Inside the table of a small air slide, this bar gives one row of crossed rollers, 4 mm in diameter and 3.8 mm long, its moving raceway. It lies in the corner between the pocket's side wall and ceiling; from that corner the rollers' line runs 10.95 mm out and 3 mm down, the fixed rail's flank is 11.5 mm out, the body's ribs pass 6.8 mm down, and the table has through threads M3, 5 mm long, 4.2 mm from the wall at 17 and 47 mm from its rear end. Over the stroke the roller cage sweeps from 7.4 to 60.1 mm from that end, each end of the bar must take a cage stopper, whose M2.5 screw sits 6 mm from the wall and 3 mm down and enters 4.1 mm, a roller may press with 600 N, and 2,000 bars are needed a year for clean indoor use.

A raceway under about 2.0 GPa of roller pressure has to be hard, so the bar is O1 tool steel: milled soft, induction hardened, ground on seat, back and groove, then blackened. The ground back lies against the pocket wall and sets the row's direction without adjustment.

The section is 10.4 x 6 mm. That leaves 1.1 mm to the rail's flank and puts the groove at mid-height. The bar runs from 6 to 63 mm, so the cage always has at least 1.4 mm of groove left. A relief slot at the root serves grinding, and flared ends lead the rollers in.

Two M3 screws go up through 6 mm counterbores, 2.6 mm deep. The 3.4 mm left under the heads lets an M3 x 8 screw use 4.6 mm of the table's thread without standing out on top. The heads project 0.4 mm and still clear the body's ribs by 0.4 mm. An M2.5 thread in each end takes the stopper.

The model, in build123d:

```python
"""Guide bar, which lies against the wall of the table's pocket.

x runs from the bar's middle towards the table's rear end, which is at x = 34.5; y runs from the rail's middle towards the wall, z up from the base of the slide's body.
The corner between the pocket's wall and ceiling is at y = 18.5, z = 27.
"""

import math
from collections import namedtuple
from build123d import *

Thread = namedtuple("Thread", "d pitch")
M2_5 = Thread(2.5, 0.45)
M3 = Thread(3, 0.5)
M4 = Thread(4, 0.7)
CLEAR = {M2_5: 2.7, M3: 3.4, M4: 4.5}
COUNTERBORE = {M3: 6, M4: 7.5}
DRILL_POINT = 140
LEAD = 0.3  # chamfer at the mouths of holes and seats, and on the edges of blocks
BURR = 0.2  # chamfer on sawn ends and counterbores
POCKET_Y, CEILING_Z = 18.5, 27
BAR_SCREW_X, BAR_SCREW_Y = (17, 47), 14.3
GUIDE_Z = 24
ROLLER_D = 4
VEE = ROLLER_D / math.sqrt(2)  # from a roller's middle to the root of a 90 degree groove
ROOT_W, ROOT_DEPTH = 0.6, 2.9  # relief slot in the root, from the roller's middle
VEE_LEAD, VEE_LEAD_AT = 0.3, 0.5  # a cone just beyond each end flares the groove and leads the rollers in
GUIDE_GAP = 1.1  # between rail and bars
RAIL_W = 14
ROLLER_Y = (RAIL_W + GUIDE_GAP) / 2
BAR_L, BAR_H, BAR_REAR = 57, 6, 6
BAR_X = BAR_REAR + BAR_L / 2  # its middle, on the table
BAR_FACE = ROLLER_Y + GUIDE_GAP / 2
BAR_HEAD_DEPTH = 2.6
STOPPER_Y = 12.5
STOPPER_DEPTHS = (5.3, 6.2)
DOWN = (180, 0, 0)
FRONT = (0, 90, 0)
REAR = (0, -90, 0)
FAR = (-90, 0, 0)


def facing(side, points):
    return [Location(p, side) for p in points]


def outline(corners):
    """A face through corners (u, v), or (u, v, radius) where they are rounded."""
    with BuildSketch() as face:
        with BuildLine():
            Polyline([c[:2] for c in corners], close=True)
        make_face()
        for u, v, radius in (c for c in corners if len(c) == 3):
            fillet(face.vertices().sort_by_distance((u, v, 0))[0], radius)
    return face.sketch


def turned(profile):
    """A solid of revolution about z through (diameter, z)."""
    with BuildPart() as solid:
        with BuildSketch(Plane.XZ):
            add(outline([(d / 2, *rest) for d, *rest in profile]))
        revolve(axis=Axis.Z)
    return solid.part


def point(d):
    """Length of a drill's point."""
    return d / 2 / math.tan(math.radians(DRILL_POINT / 2))


def tap_drill(thread):
    return round(20 * (thread.d - thread.pitch)) / 20


def hole(*steps, lead=LEAD, pointed=False, exit_lead=0):
    """The room of a hole from z = 0 down, through steps (diameter, depth)."""
    mouth, (last, end) = steps[0][0], steps[-1]
    profile = [(0, 0), (mouth + 2 * lead, 0), (mouth, -lead)]
    for (d, depth), (smaller, _) in zip(steps, steps[1:]):
        profile += [(d, -depth), (smaller, -depth)]
    profile += [(last, exit_lead - end), (last + 2 * exit_lead, -end)] if exit_lead else [(last, -end)]
    return turned(profile + [(0, -end - point(last) * pointed)])


def blind_thread(thread, depths, lead=LEAD):
    return hole((thread.d, depths[0]), (tap_drill(thread), depths[1]), lead=lead, pointed=True)


def counterbore(thread, head, through):
    return hole((COUNTERBORE[thread], head), (CLEAR[thread], through), lead=BURR)


def raceway():
    """Section of both 90 degree grooves round one row of rollers, with their relief slots."""
    with BuildSketch() as section:
        Rectangle(ROLLER_D, ROLLER_D, rotation=45)
        Rectangle(2 * ROOT_DEPTH, ROOT_W)
    return section.sketch


def groove_lead():
    """The flare at the end of a groove, from the rollers' line towards its root at +z."""
    return turned([(0, 0), (2 * (VEE + VEE_LEAD), 0), (0, VEE + VEE_LEAD)])


def make_far_guide_bar():
    """This bar's mirror image, which serves the rail's other flank."""
    with BuildPart() as bar:
        with BuildSketch(Plane.YZ):
            with Locations(((BAR_FACE + POCKET_Y) / 2, GUIDE_Z)):
                Rectangle(POCKET_Y - BAR_FACE, BAR_H)
            chamfer(vertices(), LEAD)
            with Locations((ROLLER_Y, GUIDE_Z)):
                add(raceway(), mode=Mode.SUBTRACT)
        extrude(amount=BAR_L / 2, both=True)
        with Locations(*facing(FAR, [(x, ROLLER_Y, GUIDE_Z) for x in (-BAR_L / 2 - VEE_LEAD_AT, BAR_L / 2 + VEE_LEAD_AT)])):
            add(groove_lead(), mode=Mode.SUBTRACT)
        with Locations(*facing(DOWN, [(x - BAR_X, BAR_SCREW_Y, CEILING_Z - BAR_H) for x in BAR_SCREW_X])):
            add(counterbore(M3, BAR_HEAD_DEPTH, BAR_H), mode=Mode.SUBTRACT)
        with Locations(Location((-BAR_L / 2, STOPPER_Y, GUIDE_Z), REAR), Location((BAR_L / 2, STOPPER_Y, GUIDE_Z), FRONT)):
            add(blind_thread(M2_5, STOPPER_DEPTHS), mode=Mode.SUBTRACT)
    return bar.part


far = make_far_guide_bar()
with BuildPart() as bar:
    mirror(far, about=Plane.YZ)

result = bar.part
```
